- Spaces two 2 mm frame plates of a racing drone 28 mm apart, at six places.
- An M3 x 8 button screw comes through each plate into each end, on one axis.
- While the second screw is driven, someone has to keep the part from turning, with fingers or soft pliers.
- Printed holders slide over some of them from one end. They grip a diameter of 5 mm in slit seats, 4.9 mm wide until they spring open, mainly within 5 mm of the plates, and nothing may scrape those seats on the way.
- Crashes put it in tension and bending; every gram counts.
- Yearly need: 600.

Bright 5 mm bar in 6061-T6 already has the diameter that the holders grip, so the lathe only faces, drills, taps and waists it. Length is 28 mm, the gap between the plates.

The screws reach 6 mm past their plates. Each end has 7 mm of M3 thread in a hole drilled 9.5 mm deep, which gives the tap room to run out and leaves 9 mm of solid core between the holes.

A smooth round post would spin under the screwdriver, so the middle is knurled. Knurling raises crests, and on the full diameter these would cut the holders' seats. The middle 18 mm is therefore turned down to 4.6 mm first. Even a fine straight knurl of 0.5 mm pitch adds about half its pitch to the diameter, so on a 4.8 mm waist its crests would reach 4.8 + 0.25 = 5.05 mm, more than the plain ends. To stay within the ends isn't enough either, as a seat springs back to 4.9 mm once it is past the first one, and a 4.7 mm waist would still give 4.95 mm. From 4.6 mm the crests reach 4.6 + 0.25 = 4.85 mm and clear the seats. A coarser knurl would rise higher, so the drawing calls for a straight one of 0.5 mm pitch, with less than 4.9 mm over its crests. A short cone leads from waist to end, so a seat that slides along doesn't catch. The end edges are broken by 0.2 mm.

CAD program (CadQuery, mm):

```python
"""Standoff. Knurled on its waist and tapped at both ends."""

import cadquery as cq

M3 = 3
PITCH = {M3: 0.5}
LEAD_IN = 0.5
STANDOFF_D, STANDOFF_L, STANDOFF_THREAD, STANDOFF_DRILL, STANDOFF_EDGE = 5, 28, 7, 9.5, 0.2
KNURL_D, KNURL_L = 4.6, 18  # the waist before knurling: straight, 0.5 mm pitch, less than 4.9 mm over the crests, which so clear the holders' seats


def turned(*profile):
    """The half section (radius, z) of a round piece."""
    return cq.Workplane("XZ").polyline(profile).close()


r, waist, plain = STANDOFF_D / 2, KNURL_D / 2, (STANDOFF_L - KNURL_L) / 2
half = [(0, 0), (r - STANDOFF_EDGE, 0), (r, STANDOFF_EDGE), (r, plain - LEAD_IN), (waist, plain)]
standoff = (
    turned(*half, *[(x, STANDOFF_L - z) for x, z in reversed(half)])
    .revolve(360, (0, 0, 0), (0, 1, 0))
    .faces(">Z")
    .workplane(origin=(0, 0, 0))
    .cboreHole(M3 - PITCH[M3], M3, STANDOFF_THREAD, STANDOFF_DRILL)
    .faces("<Z")
    .workplane(origin=(0, 0, 0))
    .cboreHole(M3 - PITCH[M3], M3, STANDOFF_THREAD, STANDOFF_DRILL)
)

result = standoff
```
